Design the slotted screwdriver that folds into the handle of a pocket tool. Datum: the 4.4 mm pin it turns on, x along the open tool.

It has 2 mm of the channel's width and swings 180°. A sprung lock bar lies at -y: x -1 to 1, its end at y -4.4, with the flank away from the tip leaning 8°. Its spring can press it 0.1 mm further in. The tool may push the bar out to 5.8 mm from the axis as it turns. Open, it must stop against the bar and be locked by it. Stowed, the bar must hold it shut.

The channel's rim is then 8 mm from the pin's line, on the tool's -y side, and a fingernail must be able to lift the tool. On the +y side it must clear the boss of the bar's lever, of 1.7 mm radius about x 11.5, y 5.2, and its tip stops on the bend of the channel's floor, which leaves the wall at y 4. The folded pliers limit its length to 43 mm.

It turns screws with 0.8 mm slots to 0.5 N·m, and holds 50 N sideways at the tip. Sweat and rain. 500,000 a year.

A flat tool with one ground taper is a blanking job: 2 mm 420 stainless, hardened to 52 HRC so the tip neither rounds nor chips.

The round base has a radius of 5.45 mm, within the bar's 5.8 mm. Its notch follows the bar but is 0.2 mm deeper, so the bar wedges on the flanks and never bottoms. The shoulder at x 1 is the open stop. With 50 N at 41.6 mm, the bar takes 50 x 41.6 / 4.9 = 420 N on 2 x 0.96 mm: 220 MPa. On the far side is a flat, turned 2° so that the bar pulls the tool shut.

The tip is 6.7 mm wide. One face is ground at 4° over the last 19 mm, down to 0.7 mm for the slot. At 0.5 N·m it sees 3 x 500 / (6.7 x 0.7²) = 460 MPa in shear. A hook reaches y -8, level with the rim, for the nail.

The model, in FreeCAD:

```python
"""Screwdriver."""

from math import radians, sin, tan

import FreeCAD as App
import Part
from FreeCAD import Vector

BORE = 4.5
BAR_W, BAR_DOWN, BAR_TAPER = 2, 4.4, 8  # one flank of the bar tapers; it wedges in the tool's notch BAR_DOWN from the pin's axis
NOTCH_FLOOR = 4.2
BASE_R, BASE_FLAT, FLAT_LEAD = 5.45, 4.3, 2  # the tool's round base; stowed, the bar lies on a flat that is turned so as to pull the tool shut
SHOULDER = (BAR_W / 2, -7.1, 0.5)
DRIVER_T = 2
DRIVER = [SHOULDER, (20.2, -8, 0.5), (20.1, -7, 0.3), (19.3, -6.7, 0.6), (19.8, -5.6, 0.6), (41.6, -2.7, 0.3), (41.2, 4, 0.3), (18.5, 1.5, 5), (13, 3.1, 3), (6, BASE_FLAT)]
BEVEL = ([(42, -10), (41.1, 5)], 1.3, -4)


def polygon(points):
    """A face with straight edges."""
    return Part.Face(Part.makePolygon(points + points[:1]))


def profile(corners):
    """A face from a list of corners."""
    points = [Vector(*corner[:2], 0) for corner in corners]
    bends = []
    for i, (x, y, *radius) in enumerate(corners):
        point = points[i]
        if radius:
            r = radius[0]
            back = (points[i - 1] - point).normalize()
            ahead = (points[(i + 1) % len(points)] - point).normalize()
            half = back.getAngle(ahead) / 2
            setback = r / tan(half)
            middle = point + (back + ahead).normalize() * (r / sin(half) - r)
            bends.append((point + back * setback, middle, point + ahead * setback))
        else:
            bends.append((point,))
    edges = []
    for i, bend in enumerate(bends):
        edges.append(Part.LineSegment(bends[i - 1][-1], bend[0]).toShape())
        if len(bend) == 3:
            edges.append(Part.Arc(*bend).toShape())
    return Part.Face(Part.Wire(edges))


def bevel(edge, z, angle):
    """What the grinder takes off a piece."""
    rise = tan(radians(angle))
    reach = min(22, 3 / abs(rise))
    top = 4 if angle > 0 else -4
    start = Vector(*edge[0], z)
    length = Vector(*edge[1], z) - start
    inward = Vector(-length.y, length.x, 0).normalize()
    section = [(-1, -rise), (reach, reach * rise), (reach, top), (-1, top)]
    return polygon([start + inward * u + Vector(0, 0, v) for u, v in section]).extrude(length)


# The notch that takes the lock bar, about the pin's axis.
side, knee = BAR_W / 2, BAR_DOWN + 1
notch = polygon([
    Vector(side, -NOTCH_FLOOR, 0),
    Vector((knee - NOTCH_FLOOR) * tan(radians(BAR_TAPER)) - side, -NOTCH_FLOOR, 0),
    Vector(-side, -knee, 0),
    Vector(-side, -9, 0),
    Vector(side, -9, 0),
]).extrude(Vector(0, 0, DRIVER_T))

# The outline on a round base, with a notch that locks it open and a flat that holds it stowed.
driver = profile([(BAR_W / 2, BASE_FLAT), *DRIVER]).extrude(Vector(0, 0, DRIVER_T))
flat = Part.makeBox(3 * BASE_R, BASE_R, DRIVER_T, Vector(-1.5 * BASE_R, BASE_FLAT, 0))
flat.rotate(Vector(0, 0, 0), Vector(0, 0, 1), -FLAT_LEAD)
bore = Part.makeCylinder(BORE / 2, DRIVER_T)

result = (
    Part.makeCylinder(BASE_R, DRIVER_T)
    .cut(notch)
    .fuse(driver)
    .removeSplitter()
    .cut(flat)
    .cut(bore)
    .cut(bevel(*BEVEL))
    .removeSplitter()
)
Part.show(result)
```
